Please design the axle for a small rope sheave that lies flat on a swivelling steel arm. There are two per crane, so 200 a year.

Heights are from the arm's top face. The rope runs at 13 mm. The sheave is 20 mm thick, centred on that height, and turns on a 17 × 40 × 12 mm ball bearing, also centred there. The bearing's inner ring is 24 mm across at its side faces. The arm has an M10 thread on the sheave's axis; an M10 × 35 screw with a 20 mm washer comes from above.

At worst the rope pushes the sheave sideways with 3.5 kN at rope height. The axle must not rock on the arm, and tightening the screw must not load the bearing. It works indoors, in damp air.

The screw has to hold the axle upright without squeezing the bearing, so the axle is a stepped tube that takes the clamping itself. Its foot fills the 7 mm from the arm to the bearing. The seat above, 16.98 mm across, ends 0.1 mm higher than the bearing, so the washer tightens on the axle and merely keeps the bearing on.

The foot is 23 mm across, so it touches only the 24 mm inner ring. The rope's moment, 3500 × 13 = 45.5 N m, puts 40 MPa on the foot's edge. Over its 329 mm² the screw must supply 13 kN to keep the joint closed, and a well-tightened M10 of class 8.8 gives about twice that.

The bore is 10.5 mm for the screw. C45 bar, turned and zinc-plated, bears the clamping and the damp.

CAD program (build123d, mm):

```python
"""Guide axle. From the middle of its bearing"""

from build123d import *

CHAMFER = 0.5
SHEAVE_BEARING = (17, 40, 12)
GUIDE_RISE = 13
AXLE_FOOT, AXLE_TOP = 23, SHEAVE_BEARING[2] / 2 + 0.1  # the bolt tightens on the axle, and its washer only keeps the bearing on


def outline(points, plane=Plane.XY):
    """A sketch through (u, v) or (u, v, corner radius); a negative radius is a chamfer."""
    with BuildSketch() as flat:
        Polygon(*[p[:2] for p in points], align=None)
        for u, v, size in (p for p in points if len(p) > 2):
            corner = flat.vertices().sort_by_distance((u, v, 0))[0]
            fillet(corner, size) if size > 0 else chamfer(corner, -size)
    face = flat.sketch.face()
    return plane * (face if face.normal_at().Z > 0 else -face)


def lathed(*points):
    """The half section of a round piece about z: (radius, z) or (radius, z, edge)."""
    return outline(points, Plane.XZ)


EDGE = -CHAMFER

seat, half = SHEAVE_BEARING[0] / 2 - 0.01, SHEAVE_BEARING[2] / 2
with BuildPart() as axle:
    revolve(lathed((10.5 / 2, -GUIDE_RISE), (AXLE_FOOT / 2, -GUIDE_RISE), (AXLE_FOOT / 2, -half, EDGE), (seat, -half), (seat, AXLE_TOP, EDGE), (10.5 / 2, AXLE_TOP)), Axis.Z)

result = axle.part
```
